A 3 mm steel door on a factory cart turns on two upright pins, hidden behind it. The part carries the door on one pin, at its top or bottom corner.

- Datum: the pin's axis. The door's back face is 5 mm from it, and the door's hinge edge 12 mm to the side.
- Pin diameter: 4.9 mm.
- A flat bar, 12 wide and 8 deep, stiffens the door's back from 6 to 18 mm beyond the axis. It ends 7.5 mm above the door's lower edge and 8 mm below its upper edge.
- At the bottom, the door's weight must rest on the part, not on the sheet's edge.
- A fixed post stands 16 mm from the axis on the hinge side. The door swings 120 degrees.
- Pushing the open door against its stop with 30 N levers 290 N into each pin.
- 400 a year.

Against its stop the door acts as a long lever, so the 290 N in each pin has to reach both the sheet and its stiffening bar. The block is a laser-cut profile in 8 mm S235, which fills the height left by the bar and welds to the steel door. At the bottom it stands 0.5 mm below the sheet's edge, and so carries the door's weight.

Its foot lies on the door's back from 5.5 mm behind the axis to 18 mm ahead. At its far end it is 8 mm deep, the same as the bar, so the block covers the bar's end and the two are welded together.

Round the 5.2 mm bore at least 2.4 mm of steel remains. The pin presses with 290 / (4.9 x 8) = 7 MPa. The two free corners are rounded to 4 mm, and the knuckle stays well inside the 16 mm to the post.

The bore is drilled before welding. A mandrel through both blocks lines them up, and 0.3 mm of play covers the rest.

The part in CadQuery (millimetres):

```python
"""Hinge block."""

import cadquery as cq

DOOR_T = 3
STIFFENER = (12, 8)
HINGE_DEPTH = 8
HINGE_T = 8
HINGE_R = 5.5
HINGE_LEAF = 18
HINGE_BORE = 5.2
sheet = DOOR_T
toe = HINGE_LEAF
heel = [(-HINGE_R, 0)]

foot = sheet - HINGE_DEPTH
outline = [
    (toe, foot),
    (toe, foot + STIFFENER[1]),
    (HINGE_R, HINGE_R),
    (-HINGE_R, HINGE_R),
    *[(x, foot + y) for x, y in heel],
]
leaf = (
    cq.Workplane("XY")
    .polyline(outline)
    .close()
    .extrude(HINGE_T)
    .edges("|Z")
    .edges(">Y")
    .fillet(4)
    .faces(">Z")
    .workplane(origin=(0, 0, 0))
    .hole(HINGE_BORE)
)

result = leaf
```
